Users of our benchtop centrifuge want to see through the closed lid whether the rotor still turns. Please design the window for it.

It sits on the rotor's axis between two lid parts that are screwed together. Heights are from the top face of the lower one, a steel plate with a 24 mm hole. The upper one is a moulded cover with a 28 mm hole; its underside is 28.5 mm up and flat out to 17 mm radius, and its top is 31.5 mm up. Nothing may stand above that top, where a hand wipes with 70% ethanol.

People close the lid by pressing on it, so the window may get the full 60 N. It must not shatter. There should be no separate fixing work in assembly. We need 2,000 a year, with tooling spread over five years.

A flat pane would need glue or a retaining ring, because the cover's underside is 28.5 mm above the plate. I make the window an upturned cup instead. Its skirt stands on the plate and its shoulder meets the cover at 28.5 mm, so screwing the lid together traps it.

It is injection moulded in polycarbonate, which is clear and tough. Pane and skirt are both about 2.5 mm thick, so they cool evenly, and the skirt tapers by just over 1° to leave the mould.

The spigot is 27.7 mm across, 0.15 mm clear all round in the 28 mm hole, and ends at 31 mm, half a millimetre below the cover's top. The skirt is 28.9 mm inside at its foot, so it stands on metal all round the 24 mm hole.

With 60 N from a fingertip 10 mm wide in the middle, bending gives about 3 x 60 / (2π x 2.5²) x (1.37 ln(11.4 / 5) + 1) = 10 MPa, which is little for polycarbonate.

The part in FreeCAD (millimetres):

```python
"""Sight glass."""

import FreeCAD as App
import Part
from FreeCAD import Vector

LID_WALL = 3
SIGHT_D = 28
SIGHT_Z = 225.5
SHEET = 2
PLATE_Z = 192


def turned(*outline):
    """A solid of revolution about Z from corners (r, z), or (r, z, fillet)."""
    points = [Vector(c[0], 0, c[1]) for c in outline]
    face = Part.Face(Part.makePolygon(points + points[:1]))
    body = face.revolve(Vector(0, 0, 0), Vector(0, 0, 1), 360)
    for x, z, fillet in (c for c in outline if len(c) > 2):
        corner = Vector(x, 0, z)
        edges = [e for e in body.Edges
                 if e.isClosed() and e.Vertexes[0].Point.distanceToPoint(corner) < 1e-4]
        body = body.makeFillet(fillet, edges)
    return body


top = SIGHT_Z - PLATE_Z - SHEET
seat, r = top - LID_WALL, SIGHT_D / 2 - 0.15

result = turned((r + 0.6, 0), (r + 3.1, 0), (r + 2.5, seat), (r, seat), (r - 0.1, top - 0.5), (0, top - 0.5), (0, top - 3), (r - 2.5, top - 3, 1), (r - 2.4, seat - 2.5, 1), (r, seat - 2.5, 1))
Part.show(result)
```
